- Bearing for the swinging arm lever of a small walking robot.
- It sits on a fixed M2 screw and stands on a thin nut. Take that nut's outer face as zero.
- Lever: 1 mm PVC sheet with a 3.4 mm hole, between 4.0 and 5.0 mm from zero.
- Outside the lever come a washer, 5 mm in diameter, and a nut that is run down by finger only.
- Motion: 18° each way, 54 times a minute, without oil.
- Load: up to 3 N across the screw, when someone holds the arm.
- The lever must swing freely, yet not wobble.
- 600 a year, two in each robot.

The lever should never be clamped, so the bush carries the washer and the lever runs in the gap. A shoulder of 5 mm diameter ends at 3.9 mm. A neck of 3.2 mm continues to 5.1 mm, which gives the 1 mm sheet 0.1 mm of play on each side.

In the 3.4 mm hole the neck has 0.2 mm of clearance. The worst load is 3 N on 3.2 × 1 mm, about 1 MPa, which acetal takes dry. Since the outer nut is only finger tight, no preload squeezes the plastic and metal isn't needed.

The bush is turned from rod in one chucking: two diameters, a 2.1 mm bore for the screw, and a 0.2 mm chamfer on the neck so that the lever slips on. The neck's wall is 0.55 mm. The shoulder overlaps the lever by 0.8 mm all round and keeps it upright.

The model, in CadQuery:

```python
"""Pivot bush, standing on the thin nut's outer face at z = 0; SIDE_X and LEVER_X are measured from the robot's middle plane.
It carries no preload: the thin nut clamps the screw to the robot's side, and the outer nut is only run down by finger and lacquered."""

import cadquery as cq

T = 1  # rigid PVC
THIN_NUT_H = 1
PLAY = 0.1  # end play on each side of a running piece
SIDE_X = 10
BUSH_D = 5
BUSH_NECK = 3.2
BUSH_BORE = 2.1
EDGE = 0.2
LEVER_X = 16
BUSH_NECK_L = T + 2 * PLAY
PIVOT_BUSH_X = SIDE_X + T + THIN_NUT_H
PIVOT_BUSH_L = LEVER_X - PLAY - PIVOT_BUSH_X
length = PIVOT_BUSH_L

result = (
    cq.Workplane("XY")
    .circle(BUSH_D / 2)
    .extrude(length)
    .faces(">Z")
    .workplane()
    .circle(BUSH_NECK / 2)
    .extrude(BUSH_NECK_L)
    .faces(">Z")
    .edges()
    .chamfer(EDGE)
    .faces(">Z")
    .workplane()
    .hole(BUSH_BORE)
)
```
